Design the driven gear for a small geared rotor. It turns at up to 5,200 rpm, unlubricated, for six minutes at a time. Yearly need: 400,000.

The datum is the underside of the lower shaft bush; distances run downward. The nylon pinion has 10 teeth of module 0.3, a 20 degree pressure angle and a profile shift of +0.35. It occupies 0.5 to 3.5 mm, at 10.5 mm centres. We need 6:1.

The rotor shaft is 1.96 mm, with a 2.02 mm knurl from 0.9 to 4.7 mm. Its 3 mm head starts at 4.7 mm. The gear passes 0.45 N of lift from that head up to the bush, with 0.3 mm of end float.

A stalled motor puts 2.3 mN m on the pinion. The motor's holder comes down to 0.5 mm. Fixed ribs stand at 4.5 mm from 4 mm radius outward, and posts stand 9.8 mm from the axis.

At 6:1 the gear has 60 teeth, and 0.3 x (10 + 60) / 2 gives the 10.5 mm centres. A profile shift of -0.35 balances the pinion's. The tip circle is 18.4 mm, which clears the posts by 0.6 mm.

Acetal runs dry against nylon with little friction and is injection moulded with its teeth finished. The stalled pinion pushes with 2.3 / 1.5 = 1.5 N. On a 2 mm face that is roughly 6 MPa at the tooth root, a light load.

The teeth lie inside the pinion's width, so end float does not uncover them. Five spokes, 1.2 mm wide and 1.2 mm thick, join the rim to a 4 mm hub and save mass. The hub is 4.4 mm long. It sits on the shaft's head and ends 0.3 mm below the bush, so it carries the lift itself. Its 1.93 mm bore presses on the knurl, with a 0.3 mm chamfer to start it.

The part in build123d (millimetres):

```python
"""Main gear. z points up, and the datum, the underside of the lower shaft bush, is at z = -2.5."""

import math
from build123d import *

CORE_DRAFT = 0.6  # degrees, unless a post is given its own; this gear's hub and bores are straight
MODULE = 0.3
GEAR_TEETH = 60
SHIFT = 0.35
BACKLASH = 0.09
GEAR_Z, GEAR_FACE, GEAR_RIM_D, GEAR_SPOKES, GEAR_HUB_D = -5.5, 2, 15.2, 5, 4
BUSH_BORE = 2
BUSH_Z = (-2.5, 9.1)
SHAFT_D = BUSH_BORE - 0.04
SHAFT_Z = -7.2
PRESS = 0.06
END_FLOAT = 0.3


def tan(degrees):
    return math.tan(math.radians(degrees))


def post(d, z0, z1, at=(0, 0), draft=CORE_DRAFT):
    """A round boss or core pin: d across at z0, and wider by its draft toward z1."""
    way = Plane((*at, z0), z_dir=(0, 0, z1 - z0))
    return Solid.make_cone(d / 2, d / 2 + abs(z1 - z0) * tan(draft), abs(z1 - z0), way) if draft else Solid.make_cylinder(d / 2, abs(z1 - z0), way)


def toothed(teeth, shift, tip_cut=0.0):
    """The outline of an involute wheel, 20 degrees, with a tooth on +x."""
    pitch_r = MODULE * teeth / 2
    base_r, root_r, tip_r = pitch_r * math.cos(math.radians(20)), pitch_r + MODULE * (shift - 1.4), pitch_r + MODULE * (shift + 1) - tip_cut
    thick = MODULE * (math.pi / 2 + 2 * shift * tan(20)) - BACKLASH / 2

    def flank(r, side, tooth):
        pressure = math.acos(min(base_r / r, 1))
        angle = thick / 2 / pitch_r + tan(20) - math.radians(20) - math.tan(pressure) + pressure
        return Vector(r, 0).rotate(Axis.Z, side * math.degrees(angle) + tooth * 360 / teeth)

    radii = (max(base_r, root_r), (max(base_r, root_r) + tip_r) / 2, tip_r)
    with BuildSketch() as outline:
        with BuildLine():
            for k in range(teeth):
                for side in (-1, 1):
                    ThreePointArc(*[flank(r, side, k) for r in radii])
                    if root_r < base_r:
                        Line(flank(root_r, side, k), flank(base_r, side, k))
                Line(flank(tip_r, -1, k), flank(tip_r, 1, k))
                Line(flank(root_r, 1, k), flank(root_r, -1, k + 1))
        make_face()
    return outline.sketch


teeth = toothed(GEAR_TEETH, -SHIFT)
with BuildPart() as gear:
    extrude(teeth.moved(Pos(0, 0, GEAR_Z)), GEAR_FACE, dir=(0, 0, 1))
    add(post(GEAR_RIM_D, GEAR_Z, GEAR_Z + GEAR_FACE, draft=0), mode=Mode.SUBTRACT)
    with BuildSketch(Plane.XY.offset(GEAR_Z)):
        with PolarLocations(GEAR_RIM_D / 4 + 0.5, GEAR_SPOKES):
            Rectangle(GEAR_RIM_D / 2, 1.2)
    extrude(amount=1.2)
    add(post(GEAR_HUB_D, SHAFT_Z, BUSH_Z[0] - END_FLOAT, draft=0))
    add(post(SHAFT_D - PRESS / 2, SHAFT_Z, BUSH_Z[0], draft=0), mode=Mode.SUBTRACT)
    chamfer(gear.faces().sort_by(Axis.Z)[0].inner_wires()[0].edges(), 0.3)

result = gear.part
```
